Hot, wet air leaves a dryer's valve through a level duct, then turns up into a stack. This job is the level duct alone. Lengths run along its axis from the face of the valve-end flange.

- At 0: a slip-on flange, 8 thick with a 102.4 bore, is welded on square. The tube must stay short of its face to leave room for the weld.
- At 383: a bracket 50 wide carries the duct from below, and a U-bolt for 102 tube holds it.
- At 713, on the axis: it is welded to a tube of 102 outside diameter that rises at 45°. The joint plane halves the angle.
- Air: 480 m³/h as measured at 20 °C, arriving at up to about 180 °C, under 5 kPa.
- Number needed: 25 a year.

Flange, U-bolt and the next tube all fix the outside at 102 mm, so stock welded steel tube fits without any forming. S235 stands 180 °C, and a 2 mm wall can be welded without burning through. At 180 °C the air has swelled to 0.133 × 453 ÷ 293 = 0.206 m³/s, and the bore of 98 mm gives 0.206 ÷ 0.00754 m² = 27 m/s.

The tube is sawn in one piece, 711 mm along its axis. One end is square and stops 2 mm short of the flange's face, which leaves a corner for the weld inside. The other is cut at 22.5°, half of the 45° turn, so that both tubes show the same oval at the joint. The side toward the inside of the bend is 690 mm long, the opposite one 732 mm.

Heated by 155 K the duct grows 711 × 12 × 10⁻⁶ × 155 = 1.3 mm.

CAD program (FreeCAD, mm):

```python
"""Exhaust run. The duct lies along z from its square end, which is 2 mm behind the flange's face: z is the brief's length less 2. Its upper side, inside the bend, is at +x."""

import FreeCAD as App
import Part
from FreeCAD import Vector

REGEN_D = 102
DUCT_T = 2
REGEN_CHAMFER = 50
MITRE = 22.5
GASKET_T = 2
VALVE_Y = -100
STACK_Y = -1000
NOZZLE_Z = -135

EXHAUST_RUN = VALVE_Y + NOZZLE_Z - GASKET_T - DUCT_T - STACK_Y - REGEN_CHAMFER
d = REGEN_D
length = EXHAUST_RUN
end = MITRE

tube = Part.makeCylinder(d / 2, length + d)
tube = tube.cut(Part.makeCylinder(d / 2 - DUCT_T, length + d))

# Mitre the top end
waste = Part.makeBox(2 * d, 2 * d, 2 * d, Vector(-d, -d, 0))
waste.rotate(Vector(0, 0, 0), Vector(0, 1, 0), end)
waste.translate(Vector(0, 0, length))
tube = tube.cut(waste)

result = tube
Part.show(result)
```
